- Ends the opening travel of a valve stem, so that pressure or a careless hand can never drive the stem out.
- Heights from the ledge in the valve neck on which the piece lands:
  - neck thread M12x1, left-hand, from 0 to 4.5 mm; below the ledge the bore is Ø10.7 mm;
  - packing rings, Ø8.32 to Ø12.28 mm, rest on it at 4.5 mm under 150 N.
- The stem's Ø8.4 mm shank turns and slides through it; side play at most 0.1 mm each way.
- The stem's Ø10.65 mm collar strikes it from below with 225 N, turning anticlockwise seen from above.
- Goes in and comes out from above, with the shank in place.
- Wetted by acids and ammonia at 7 bar; allow 8.7 MPa.
- 10,000 a year.

The collar's thrust has to reach the neck through a piece small enough to pass over the shank. A threaded ring does that. It is moulded in PFA, which stands the chemicals.

- **Height 4.5 mm:** it fills the thread, so its top lies flush with the packing's floor. Taking half the thread length as tooth, shear is 225 / (π x 11 x 2.25) = 2.9 MPa.
- **Bore 8.6 mm:** 0.1 mm free of the shank all round, so it also backs the packing. The collar lands on π/4 x (10.65² − 8.6²) = 31 mm², or 7.3 MPa.
- **Left-hand thread:** the collar's anticlockwise drag screws the ring down on its ledge.
- **Four notches in the top,** 1.5 mm wide and 1 mm deep, take a tubular key slipped over the shank.
- **A 0.3 mm chamfer at the foot** starts the thread.

CAD program (OpenSCAD, mm):

```openscad
// Stop bush.

$fn = 96;

PLAY = 0.2;
BUSH_D = 12;
EDGE = 0.3;
BUSH_H = 4.5;
NOTCH_W = 1.5;  // notches for a tubular key
NOTCH_H = 1;
SHANK_D = 8.4;
SLOT_ROOT = 2;
eps = 0.01;

// Round-ended slots that run outward from SLOT_ROOT, open at the top.
module four_slots(width, depth, top) {
    translate([0, 0, top - depth])
        linear_extrude(depth + eps)
            for (a = [0 : 90 : 270])
                rotate(a)
                    hull()
                        for (x = [SLOT_ROOT + width / 2, SLOT_ROOT + BUSH_D - width / 2])
                            translate([x, 0])
                                circle(d = width);
}

bore = (SHANK_D + PLAY) / 2;
r = BUSH_D / 2;

difference() {
    rotate_extrude()
        polygon([[bore, 0], [r - EDGE, 0], [r, EDGE], [r, BUSH_H], [bore, BUSH_H]]);
    rotate(45)
        four_slots(NOTCH_W, NOTCH_H, BUSH_H);
}
```
